In the gearbox of a small walking toy, this gear passes the drive on at 3 to 1: a 10-tooth pinion drives it, and it drives a 30-tooth wheel, both of module 0.5 and 20° pressure angle, with profile shifts of +0.5 and -0.5, each on an axis 10 mm away. It turns on a fixed 2 mm steel pin between two bosses 8.9 mm apart; measured from the first boss, the driving pinion covers 0 to 3.9 mm and the driven wheel lies at 3.4 to 5.9 mm. It runs in grease at up to 3,500 rpm with up to 4 N on a driving tooth, and 200,000 are needed a year.

The gear needs a large row of teeth near the first boss and a small one beyond it, running true to each other. I mould both in one piece of acetal, which slides well on steel. Both rows and the bore are formed in the same mould half.

The wheel has 30 teeth and is 2.5 mm thick, so it stays within the driving pinion. The pinion has 10 teeth. Unshifted, so few teeth would be undercut, so it gets a shift of +0.5 and the wheel -0.5, which also suits both mates at 10 mm centres. The pinion's root is 4 mm across and leaves 0.95 mm round the 2.1 mm bore.

The pinion is 6 mm long, more than its mate needs, so that its end runs against the second boss without a spacer. The whole is 8.5 mm long, with 0.4 mm of end play. With the whole 4 N at the tip of one pinion tooth, 1.2 mm above a root 0.79 mm thick and loaded over 2.5 mm of its length, the bending stress is 6 x 4 x 1.2 / (2.5 x 0.79²), about 18 MPa. Acetal yields at about 60 MPa, so the tooth holds.

CAD program (FreeCAD, mm):

```python
"""Compound gear. Wheel and pinion meet at z = 0.

With the end play shared equally, the first boss ends at z = 2.7, and distances from it run toward -z.
"""

import math
import FreeCAD as App
import Part
from FreeCAD import Vector

LEAD_IN = 0.3
MODULE, PINION_TEETH, WHEEL_TEETH, SHIFT, BACKLASH = 0.5, 10, 30, 0.5, 0.1
PINION_ROOT, PINION_TIP, WHEEL_ROOT, WHEEL_TIP, WHEEL_FLARE = 2, 3.2, 6.6, 7.8, 0.1
WHEEL_T = 2.5
PINION_L = 6
GEAR_BORE = 2.1


def bore(at, d, z0, z1):
    """A plain seat with a lead-in at its mouth, z0."""
    mouth, way = Vector(*at, z0), Vector(0, 0, z1 - z0)
    seat = Part.makeCylinder(d / 2, abs(z1 - z0), mouth, way)
    return seat.fuse(Part.makeCone(d / 2 + LEAD_IN, d / 2 - 0.1, LEAD_IN + 0.1, mouth, way))


def at_angle(radius, degrees):
    return Vector(radius * math.cos(math.radians(degrees)), radius * math.sin(math.radians(degrees)), 0)


def teeth(count, shift, root, tip, flare=0.0):
    """An involute gear's outline, 20 degrees, with a tooth on +x. Each flank stands out by flare at its root."""
    involute = lambda a: math.tan(a) - a
    pitch, pressure = MODULE * count / 2, math.radians(20)
    base = pitch * math.cos(pressure)
    thick = MODULE * (math.pi / 2 + 2 * shift * math.tan(pressure)) - BACKLASH / 2
    half = lambda r: math.degrees(thick / (2 * pitch) + involute(pressure) - involute(math.acos(min(base / r, 1))) + (flare / root if r < base else 0))
    outline = []
    for k in range(count):
        middle = 360 * k / count
        rise, fall = [[at_angle(r, middle + way * half(r)) for r in (root, base, (2 * base + tip) / 3, tip)] for way in (-1, 1)]
        outline += [
            Part.LineSegment(rise[0], rise[1]),
            Part.Arc(rise[1], rise[2], rise[3]),
            Part.LineSegment(rise[3], fall[3]),
            Part.Arc(fall[3], fall[2], fall[1]),
            Part.LineSegment(fall[1], fall[0]),
            Part.LineSegment(fall[0], at_angle(root, middle + 360 / count - half(root))),
        ]
    return Part.Face(Part.Wire([curve.toShape() for curve in outline]))


def pinion_teeth():
    return teeth(PINION_TEETH, SHIFT, PINION_ROOT, PINION_TIP)


def wheel_teeth():
    return teeth(WHEEL_TEETH, -SHIFT, WHEEL_ROOT, WHEEL_TIP, WHEEL_FLARE)


wheel = wheel_teeth().extrude(Vector(0, 0, WHEEL_T))
pinion = pinion_teeth().extrude(Vector(0, 0, -PINION_L))
gear = wheel.fuse(pinion).removeSplitter()
gear = gear.cut(bore((0, 0), GEAR_BORE, -PINION_L, WHEEL_T))

result = gear
Part.show(result)
```
